Beside the spindle of a small rotary axis hangs a 2.5 kg stepper motor, and this part holds it and lets it slide to tension a belt. From the spindle axis and the rear face of the bearing block, which is 70 mm wide, reaches 35 mm above the axis and has M6 threads on a 52 mm square, the motor's axis is 102 mm to the side and 10 mm down, moving 6 mm in and 8.5 mm out. Its face is level with the block's and has a 73 mm spigot, 1.6 high, and four holes for M6 on a 69.6 mm square; its pulley, 27 mm across and starting 9.5 mm behind the face, should pass through with the motor. A 54 mm pulley hub turns on the spindle axis from 1 mm behind the face, its rim starts at 16.7 mm, and the table is 65 mm below. The belt pulls up to 369 N, 26.5 mm behind the face. We need 1,000 a year.

One flat plate of 6061, 188 x 90 x 8 mm, spans block and motor, milled from flat bar and anodised. At 8 mm it stays clear of the motor pulley at 9.5 mm, and the 6 mm heads of the block screws end at 14 mm, in front of the large pulley's rim.

All the motor's openings are slots with 14.5 mm of travel: four of 6.6 mm for its screws, one of 30 mm that lets the 27 mm pulley through, and a recess 73.1 wide and 3.5 deep for the spigot. The recess guides the motor, so it can't drop while it is moved. A 56 mm hole clears the large pulley's hub by 1 mm all round.

The belt pulls 22.5 mm from the plate's middle, which gives 8.3 N m before pretension. Even if the whole section beside the inner screws were as thin as the recess, 4.5 mm, with both screw slots taken off, the stress would be 32 MPa.

The part in CadQuery (millimetres):

```python
"""Motor plate.

The table is at y = 0 and the spindle axis at x = 0, y = 65.
The face toward block and motor is at z = 8, the rear face at z = 0.
"""

import cadquery as cq

CENTRE_HEIGHT = 65
BLOCK_W = 70
TOP = 100
PLATE_END, PLATE_T, PLATE_H = 153, 8, 90
PLATE_SCREWS = (52, 52)
M6_CLEAR = 6.6
HUB_WAY = 56
MOTOR_X, MOTOR_Z = 102, 55
MOTOR_HOLES = 69.6
MOTOR_SPIGOT = 73
SLACKEN, TAKE_UP = 6, 8.5  # travel of the motor in its slots; slid in, it lets the belt over the flange of the motor's pulley
MOTOR_SLOTS = (MOTOR_X + (TAKE_UP - SLACKEN) / 2, MOTOR_Z)
SPIGOT_SEAT, PULLEY_WAY = (MOTOR_SPIGOT + 0.1, 3.5), 30  # for the NEMA 34 spigot and the small pulley, slotted to tension the belt

plate = (
    cq.Workplane("XY", origin=(-BLOCK_W / 2, TOP - PLATE_H, 0))
    .rect(PLATE_END + BLOCK_W / 2, PLATE_H, centered=False)
    .extrude(PLATE_T)
)

hub_openings = (
    cq.Workplane("XY", origin=(0, CENTRE_HEIGHT, 0))
    .circle(HUB_WAY / 2)
    .rarray(*PLATE_SCREWS, 2, 2)
    .circle(M6_CLEAR / 2)
    .extrude(PLATE_T)
)

motor_openings = (
    cq.Workplane("XY", origin=(*MOTOR_SLOTS, 0))
    .slot2D(SLACKEN + TAKE_UP + PULLEY_WAY, PULLEY_WAY)
    .rarray(MOTOR_HOLES, MOTOR_HOLES, 2, 2)
    .slot2D(SLACKEN + TAKE_UP + M6_CLEAR, M6_CLEAR)
    .extrude(PLATE_T)
)

spigot_seat = (
    cq.Workplane("XY", origin=(*MOTOR_SLOTS, PLATE_T))
    .slot2D(SLACKEN + TAKE_UP + SPIGOT_SEAT[0], SPIGOT_SEAT[0])
    .extrude(-SPIGOT_SEAT[1])
)

result = plate.cut(hub_openings).cut(motor_openings).cut(spigot_seat)
```
